- Centre of a camera mast's rolling base; the mast weighs 48 kg.
- Datum: column axis (0, 0), y to the rear, heights from the floor. Sizes in mm.
- Front castors: M12 stems, 18 of thread, at (±185, −332), seating at height 108; their wheels trail by 24.
- At height 140 stand the column (four M8 threads on a 76 circle at 45°) and two rear legs, screwed down from above with M8 at (±62, 82) and (±96.5, 110.9).
- Two cover posts with M5 threads at (±105, −60), on top.
- Ballast hangs below on M8 screws at (0, −150) and (0, −70).
- Worst load: the whole weight on one front castor.
- Theatre floor, wiped.
- 60 needed a year.

Castors below and column above fix the thickness at 140 − 108 = 32 mm. What remains is the outline, and sand casting gives a branched plate without milling most of a slab away. A356 is cast with stock on both faces, which are then skimmed flat; the rim leans in from the middle for draft.

Two arms run forward to the castors, with hollow curves of 35 and 50 mm radius at their roots. Each is 60 mm wide at its neck, 130 mm from the castor. With all the weight on one, and its wheel trailing away from the neck: 471 N x 154 / (60 x 32² / 6) = 7 MPa. Even a casting with small flaws bears that easily.

The M12 holes are blind, 24 mm deep for 18 mm of thread, so the top stays closed. Column and cover posts are screwed from below through clearance holes. Legs and ballast screw into M8 threads in the plate.

The part in build123d (millimetres):

```python
"""Mast base."""

import math
from build123d import *

def polar(radius, angle, about=(0, 0)):
    return about[0] + radius * math.cos(math.radians(angle)), about[1] + radius * math.sin(math.radians(angle))


def circle_of(diameter, count, start=0, about=(0, 0)):
    return [polar(diameter / 2, start + 360 * k / count, about) for k in range(count)]


STOCK = 2  # left on castings for machining
CLEAR = {2.5: 2.9, 3: 3.4, 4: 4.5, 5: 5.5, 6: 6.6, 8: 9, 10: 11, 12: 13.5}
PLATE_LOW = 162
CASTOR = {125: (PLATE_LOW, 34, 88, 26), 100: (140, 30, 72, 21), 75: (108, 24, 62, 18)}  # height, trail, width, width of a wheel
MAST_LOW = CASTOR[75][0]
MAST_DECK = CASTOR[100][0]
FRONT_FEET = [(185, -332), (-185, -332)]
LEG_ROOT = (62, 82)
LEG_SPLAY = 40
LEG_SCREWS, MAST_BALLAST_BOLTS, COLUMN_BOLTS = [(0, 0), (45, 0)], [(0, -150), (0, -70)], (8, 76, 4)
COVER_POSTS = [(105, -60), (-105, -60)]
CUT, KEEP = Mode.SUBTRACT, Mode.INTERSECT
CENTRE = [(0, 0)]


def oblong(x0, x1, y0, y1, r):
    """The four corner discs of a rounded rectangle."""
    return [(x1 - r, y0 + r, r), (x1 - r, y1 - r, r), (x0 + r, y1 - r, r), (x0 + r, y0 + r, r)]


def wraps(discs):
    """For a line drawn tight anticlockwise round discs (x, y, r): each disc, its outward normal where the line arrives, and the angle wrapped."""
    normals = [math.degrees(math.atan2(b[1] - a[1], b[0] - a[0]) - math.acos(round((a[2] - b[2]) / math.dist(a[:2], b[:2]), 11))) for a, b in zip(discs, discs[1:] + discs[:1])]
    return [(d, n0, (n1 - n0) % 360 if d[2] > 0 else -((n0 - n1) % 360)) for d, n0, n1 in zip(discs, normals[-1:] + normals, normals)]


def outline(discs, inset=0):
    """The face inside that line, of straights and arcs, drawn in by inset."""
    arcs = [[polar(d[2] - inset, start + wrap * k / 2, d) for k in range(3)] for d, start, wrap in wraps(discs)]
    edges = []
    for arc, following in zip(arcs, arcs[1:] + arcs[:1]):
        edges.append(Edge.make_three_point_arc(*arc))
        if math.dist(arc[2], following[0]) > 1e-3:
            edges.append(Edge.make_line(arc[2], following[0]))
    return Face(Wire(edges))


def flank(profile):
    """The edges of a wall's profile of (inset, z) or (inset, z, radius) points, in the XZ plane with +x outward."""
    points, edges = [Vector(-p[0], 0, p[1]) for p in profile], []
    last = points[0]
    for k, point in enumerate(points[1:], 1):
        if len(profile[k]) == 2:
            edges.append(Edge.make_line(last, point))
            last = point
        else:
            u, v = (points[k - 1] - point).normalized(), (points[k + 1] - point).normalized()
            leg = profile[k][2] / math.tan(math.radians(u.get_angle(v)) / 2)
            edges += [Edge.make_line(last, point + u * leg), Edge.make_tangent_arc(point + u * leg, -u, point + v * leg)]
            last = point + v * leg
    return edges


def contoured(discs, profile):
    """A solid whose wall follows the outline round the discs with that profile: draft, crown and rounded edges."""
    side, runs = flank(profile), wraps(discs)
    faces = [Pos(0, 0, p[1]) * outline(discs, p[0]) for p in (profile[0], profile[-1])]
    for (disc, start, wrap), (following, arrival, _) in zip(runs, runs[1:] + runs[:1]):
        axis = Axis((*disc[:2], 0), (0, 0, math.copysign(1, wrap)))
        faces += [Face.revolve(Pos(*polar(disc[2], start, disc)) * Rot(0, 0, start) * edge, abs(wrap), axis) for edge in side]
        a, b = Vector(polar(disc[2], arrival, disc)), Vector(polar(following[2], arrival, following))
        if (b - a).length > 1e-3:
            faces += [Face.extrude(Pos(a) * Rot(0, 0, arrival) * edge, b - a) for edge in side]
    return Solid(Shell(faces)).fix()


def both_sides(half):
    """A casting's whole profile from its half, which starts at the parting."""
    return [(p[0], -p[1], *p[2:]) for p in half[:0:-1]] + half


def slab(discs, z0, z1, on=Plane.XY, inset=0, mode=Mode.ADD):
    extrude(on.offset(z0) * outline(discs, inset), amount=z1 - z0, dir=on.z_dir, mode=mode)


def prism(points, z0, z1, on=Plane.XY, mode=Mode.ADD):
    extrude(on.offset(z0) * Face(Wire.make_polygon(points)), amount=z1 - z0, dir=on.z_dir, mode=mode)


def block(x0, x1, y0, y1, z0, z1, r=0, on=Plane.XY, mode=Mode.ADD):
    if r:
        slab(oblong(x0, x1, y0, y1, r), z0, z1, on, mode=mode)
    else:
        prism([(x0, y0), (x1, y0), (x1, y1), (x0, y1)], z0, z1, on, mode)


def boss(d, z0, z1, at=CENTRE, on=Plane.XY, mode=Mode.ADD):
    with BuildSketch(on.offset(z0)) as sketch:
        with Locations(*at):
            Circle(d / 2)
    extrude(sketch.sketch, amount=z1 - z0, dir=on.z_dir, mode=mode)


def hole(d, z0, z1, at=CENTRE, on=Plane.XY):
    boss(d, z0, z1, at, on, CUT)


def spots(bolts, start=0):
    return circle_of(bolts[1], bolts[2], start)


MAST_OUTLINE = [(*FRONT_FEET[0], 25), (225, -170, -50), (165, 125, 20), (-165, 125, 20), (-225, -170, -50), (*FRONT_FEET[1], 25), (-95, -235, -35), (95, -235, -35)]
LEG_PLACES = [Pos(side * LEG_ROOT[0], LEG_ROOT[1], MAST_DECK) * Rot(0, 0, 90 - side * (90 - LEG_SPLAY)) for side in (1, -1)]


def flat_casting(discs, z0, z1):
    """A plate casting with stock on both faces."""
    return Pos(0, 0, (z0 + z1) / 2) * contoured(discs, both_sides([(0, 0), (0.8, (z1 - z0) / 2 - 3, 6), (5, (z1 - z0) / 2 + STOCK + 1)]))


with BuildPart() as base:
    add(flat_casting(MAST_OUTLINE, MAST_LOW, MAST_DECK))
    block(-300, 300, -400, 300, MAST_LOW, MAST_DECK, mode=KEEP)
    hole(12, MAST_LOW, MAST_LOW + 24, FRONT_FEET)
    hole(CLEAR[8], MAST_LOW, MAST_DECK, spots(COLUMN_BOLTS, 45))
    hole(CLEAR[5], MAST_LOW, MAST_DECK, COVER_POSTS)
    hole(8, MAST_LOW, MAST_DECK, MAST_BALLAST_BOLTS + [tuple((leg * Pos(*p)).position)[:2] for leg in LEG_PLACES for p in LEG_SCREWS])

result = base.part
```
